A 120 x 120 x 38 mm fan, 0.34 kg with its guard, has to be carried beside the finned base of a vacuum pump and come off together with its cable while the pump stays shut. From the pump's axis and the base's underside, the fan's outer face stands 127 mm out and its centre 62 mm up, with a 114 mm duct and four 4.3 mm holes on a 105 mm square; the base offers M4 threads in its underside, 22 and 32 mm out toward the fan and 50 mm to either side. The shelf is 15 mm below that underside, and 20 mm feet stand 26 mm to either side; the fan's 3.5 mm lead needs a tie under the fan, 96 mm out and 20 mm to one side, and an M4 screw for a P-clip 73.5 mm out and 50 mm to the other, on 400 pumps a year.

Everything the fan needs can be cut from one blank: 2 mm stainless 304, cut by laser and bent with a single 2 mm radius. It needs no paint and no stamping die.

The upright plate lies on the fan's outer face. Its 114 mm opening matches the duct, so it takes nothing from the airflow. Two arms run under the base to four M4 screws in blind threads, so removing the fan opens no seal. The arms' inner edges are 90 mm apart, which clears the feet.

Each arm's outer edge is folded down 12 mm. As an angle of 15 x 12 mm it has about 600 mm⁴ against bending, where a flat strip would have 15 x 2³ / 12 = 10. The fold still stays 3 mm above the shelf. By estimate, to be tested, the bracket takes 35 N sideways at the fan's top; it is no handle.

A tongue with a hole takes the lead's tie. The P-clip's light screw has its thread in the sheet, about three turns.

CAD program (CadQuery, mm):

```python
"""Bracket. The arms' top lies on z = 0, against the base; their outer edges are folded down."""

import math

import cadquery as cq

EDGE = 0.5
CLEAR = {2.5: 2.7, 3: 3.4, 4: 4.5, 5: 5.5}
FAN = 120
FAN_T = 38
FAN_GRID = 105
FAN_X = -89
DUCT_BORE = 114
SHEET, BEND_R, ARM_END, ARM_W, ARM_DROP, TIE_W, ARM_XS, ARM_Y = 2, 2, -15, 15, 12, 8, (-22, -32), 50
ARM_HOLES = [(x, side * ARM_Y) for x in ARM_XS for side in (-1, 1)]
PLATE_X = FAN_X - FAN_T
TONGUE_X, TONGUE_Y, TONGUE_W, TONGUE_BAR = -94, -20, 11, 4  # the bracket's tie point under the fan
CLIP_X = -65
CLIP_REACH = 8.5
TONGUE_HOLE, CLIP_HOLE = (TONGUE_X - TONGUE_BAR - CLEAR[4] / 2, TONGUE_Y), (CLIP_X - CLIP_REACH, ARM_Y)

start, fold = PLATE_X + BEND_R, FAN / 2 - BEND_R - SHEET

plate = (
    cq.Workplane("YZ", origin=(PLATE_X, 0, BEND_R + FAN / 2))
    .rect(FAN, FAN)
    .extrude(-SHEET)
    .edges("|X and >Z")
    .fillet(BEND_R)
    .faces(">X")
    .workplane()
    .hole(DUCT_BORE)
    .rarray(FAN_GRID, FAN_GRID, 2, 2)
    .hole(CLEAR[4])
)

opening = (
    cq.Workplane("XY", origin=(PLATE_X + TIE_W, 0, -SHEET))
    .box(FAN, FAN - 2 * ARM_W, SHEET, centered=(False, True, False))
    .edges("|Z")
    .fillet(BEND_R)
)
tongue = (
    cq.Workplane("XY", origin=(start, TONGUE_Y, -SHEET))
    .box(TONGUE_X - start, TONGUE_W, SHEET, centered=(False, True, False))
    .edges("|Z")
    .fillet(BEND_R)
)
arms = (
    cq.Workplane("XY", origin=(start, 0, -SHEET))
    .box(ARM_END - start, 2 * fold, SHEET, centered=(False, True, False))
    .cut(opening)
    .union(tongue)
    .faces(">Z")
    .workplane(origin=(0, 0, 0))
    .pushPoints(ARM_HOLES + [TONGUE_HOLE])
    .hole(CLEAR[4])
    .pushPoints([CLIP_HOLE])
    .hole(4)
)

bend = (
    cq.Workplane("YZ", origin=(start, 0, 0))
    .moveTo(0, -SHEET / 2)
    .rect(2 * fold, SHEET)
    .revolve(90, (0, BEND_R, 0), (1, BEND_R, 0))
)

outer_r = BEND_R + SHEET
diagonal = math.sqrt(0.5)
edge = (
    cq.Workplane("YZ", origin=(ARM_END, 0, 0))
    .moveTo(fold, 0)
    .threePointArc((fold + outer_r * diagonal, -outer_r + outer_r * diagonal), (FAN / 2, -outer_r))
    .lineTo(FAN / 2, -ARM_DROP)
    .lineTo(FAN / 2 - SHEET, -ARM_DROP)
    .lineTo(FAN / 2 - SHEET, -outer_r)
    .threePointArc((fold + BEND_R * diagonal, -outer_r + BEND_R * diagonal), (fold, -SHEET))
    .close()
    .extrude(start + EDGE - ARM_END)
)

result = plate.union(bend).union(arms).union(edge).union(edge.mirror("XZ"))
```
